One piece on top of a vacuum lid has three jobs: stiffen the lid round its window, give the user a handle in front, and carry the hinge behind. Datum is the lid's centre. The lid disc below is 8 mm steel, 635 mm across. The window's holder is 355 mm across. An air nipple with a 20 mm spigot passes through 232 mm behind the centre, located by the disc. Two hinge lugs are welded under the rear end; they reach from 321 to 382 mm behind the centre, with outer faces 76 mm apart. Under vacuum the hinge bends that end with an estimated 180 N m at the disc's edge, and with 260 N m when the lid lands open. The handle must take a gloved hand. Resin spills on it. Yearly need: 300.

All three jobs fit in one laser-cut outline of 8 mm S355, so there is no separate handle or hinge leaf to fit. The ring runs from 390 to 535 mm diameter. Its bore leaves 17.5 mm round the window's holder for the weld, and the nipple passes through the middle of its width in a 21.2 mm hole, wide enough to clear the spigot if the ring is welded slightly off centre. The front tab is 140 mm wide and stands 40 mm beyond the disc, so fingers go underneath. The rear tab is 90 mm wide and ends at 390 mm, which leaves ledges of 7 and 8 mm for welding the lugs. Its section modulus is 960 mm³, so 180 N m gives 188 MPa, just over half of yield, and the landing about 270 MPa, three quarters of it. The tabs' roots have 10 mm radii and their ends 5 mm.

CAD program (FreeCAD, mm):

```python
"""Lid ring."""

import math

import FreeCAD as App
import Part
from FreeCAD import Vector

PLATE = 8
RING_D, RING_BORE = 535, 390
GRIP_W, GRIP_R = 140, 358  # front tab
TAB_W, TAB_END = 90, 390  # rear tab, the hinge leaf
TAB_ROOT_R, TAB_CORNER_R = 10, 5
PORT_Y = 232
RING_PORT_HOLE = 21.2  # clears the spigot if the ring is welded a little off centre

ring_r = RING_D / 2
grip_x, tab_x = GRIP_W / 2, TAB_W / 2
grip_end_y = -math.sqrt(GRIP_R**2 - grip_x**2)
grip_root_y = -math.sqrt(ring_r**2 - grip_x**2)
tab_root_y = math.sqrt(ring_r**2 - tab_x**2)

# counter-clockwise from the front left corner
p1 = Vector(-grip_x, grip_end_y, 0)
p2 = Vector(grip_x, grip_end_y, 0)
p3 = Vector(grip_x, grip_root_y, 0)
p4 = Vector(tab_x, tab_root_y, 0)
p5 = Vector(tab_x, TAB_END, 0)
p6 = Vector(-tab_x, TAB_END, 0)
p7 = Vector(-tab_x, tab_root_y, 0)
p8 = Vector(-grip_x, grip_root_y, 0)

outline = Part.Wire([
    Part.Arc(p1, Vector(0, -GRIP_R, 0), p2).toShape(),
    Part.LineSegment(p2, p3).toShape(),
    Part.Arc(p3, Vector(ring_r, 0, 0), p4).toShape(),
    Part.LineSegment(p4, p5).toShape(),
    Part.LineSegment(p5, p6).toShape(),
    Part.LineSegment(p6, p7).toShape(),
    Part.Arc(p7, Vector(-ring_r, 0, 0), p8).toShape(),
    Part.LineSegment(p8, p1).toShape(),
])
ring = Part.Face(outline).extrude(Vector(0, 0, PLATE))


def upright_edges(shape, r_min, r_max):
    """Upright edges between two distances from the ring's axis."""
    return [
        e for e in shape.Edges
        if abs(e.CenterOfMass.z - PLATE / 2) < 0.01
        and r_min < math.hypot(e.CenterOfMass.x, e.CenterOfMass.y) < r_max
    ]


ring = ring.makeFillet(TAB_ROOT_R, upright_edges(ring, ring_r - 1, ring_r + 1))
ring = ring.makeFillet(TAB_CORNER_R, upright_edges(ring, GRIP_R - 1, TAB_END + TAB_W))

bore = Part.makeCylinder(RING_BORE / 2, PLATE + 2, Vector(0, 0, -1))
port = Part.makeCylinder(RING_PORT_HOLE / 2, PLATE + 2, Vector(0, PORT_Y, -1))
ring = ring.cut(bore).cut(port)

result = ring
Part.show(result)
```
